A small stepper motor drives a belt and has to be moved to tension it. This part holds the motor on a cast deck. Take the motor's axis and front face as datum, with u toward the large pulley and v across.
- Motor: 35 mm square; pilot 22 mm across and 2 high; four M3 threads on a 26 mm square.
- Deck: two M3 threads at u 9, v ±24.5, in seats level with the motor's face. The motor hangs between them.
- Travel: 2 mm each way along u.
- Tensioning: a gauge with a thin hook pulls the motor away from the large pulley with 15 N, on the line v = 0, while the deck screws are tightened.
- The belt's lower edge runs 4.7 mm above the motor's face, and a 13 mm pinion flange starts 3.2 mm above it. Screw heads must pass under the belt.
- Motor torque: up to 0.062 N m. Indoor use; 3,000 a year.

The motor's face and the deck's seats are level, so a flat plate joins them without a bend. It is laser-cut from 2 mm steel, tumbled and zinc-plated. At 2 mm it's as thick as the pilot is high, and a button-head M3 screw on top ends at 3.65 mm, about 1 mm under the belt.

The plate is 37 mm long and 57 mm across its ears. A 22.2 mm hole locates the motor by its pilot, and four 3.4 mm holes take its screws. In each ear a slot of the same width has 4 mm between its end centres: the 2 mm of travel each way. About 2 mm of steel remains round the slots.

The gauge hooks into a 2.5 mm eye at u −15, v 0. There it lies outside the pinion's flange and can be reached from above. The motor's face closes the eye from below, 2 mm down, so the hook needs a tip that is bent square and at most 1.8 mm long. On the centre line the pull is shared evenly by both ears, so the plate slides without turning in its slots.

CAD program (FreeCAD, mm):

```python
"""Pan motor bracket."""

import FreeCAD as App
import Part
from FreeCAD import Vector

SHEET = 2
M3_CLEAR = 3.4
MOTOR_PILOT = 22
PAN_MOTOR = dict(side=35, holes=26)  # NEMA 14 face
TENSION, EYE_D = 2, 2.5  # a motor slides so far each way in its slots, and is drawn out by an eye in its bracket
PAN_EYE = -15
PAN_SLOTS_Y, PAN_SLOTS_SHIFT = 24.5, 9  # the deck screws, from the motor's axis: to each side, and toward the large pulley


def motor_holes(motor):
    return [(x, y) for x in (-motor["holes"] / 2, motor["holes"] / 2) for y in (-motor["holes"] / 2, motor["holes"] / 2)]


def hole(x, y, d):
    return Part.makeCylinder(d / 2, SHEET, Vector(x, y, 0))


def slot(x, y, travel, d):
    """A slot along x, whose end centres lie travel to each side of (x, y)."""
    r = d / 2
    a, b = Vector(x - travel, y - r, 0), Vector(x + travel, y - r, 0)
    c, e = Vector(x + travel, y + r, 0), Vector(x - travel, y + r, 0)
    wire = Part.Wire([
        Part.LineSegment(a, b).toShape(),
        Part.Arc(b, Vector(x + travel + r, y, 0), c).toShape(),
        Part.LineSegment(c, e).toShape(),
        Part.Arc(e, Vector(x - travel - r, y, 0), a).toShape(),
    ])
    return Part.Face(wire).extrude(Vector(0, 0, SHEET))


motor = PAN_MOTOR
slots_y = PAN_SLOTS_Y
clear = M3_CLEAR
shift = PAN_SLOTS_SHIFT

half, ear = motor["side"] / 2 + 1, slots_y + clear / 2 + 2.2
reach = max(shift + 5.8, PAN_EYE + EYE_D / 2 + SHEET)

side = [(half, half), (reach + 0.5, half + 2), (reach, ear), (shift - 5.8, ear), (shift - 6.3, half + 2), (-half, half)]
corners = [Vector(x, y, 0) for x, y in side + [(x, -y) for x, y in side[::-1]]]
plate = Part.Face(Part.makePolygon(corners + corners[:1])).extrude(Vector(0, 0, SHEET))
plate = plate.makeFillet(2, [e for e in plate.Edges if e.BoundBox.ZLength > SHEET / 2])

cuts = [hole(0, 0, MOTOR_PILOT + 0.2)]
cuts += [hole(x, y, clear) for x, y in motor_holes(motor)]
cuts.append(hole(PAN_EYE, 0, EYE_D))
cuts += [slot(shift, y, TENSION, clear) for y in (-slots_y, slots_y)]

result = plate.cut(cuts)
Part.show(result)
```
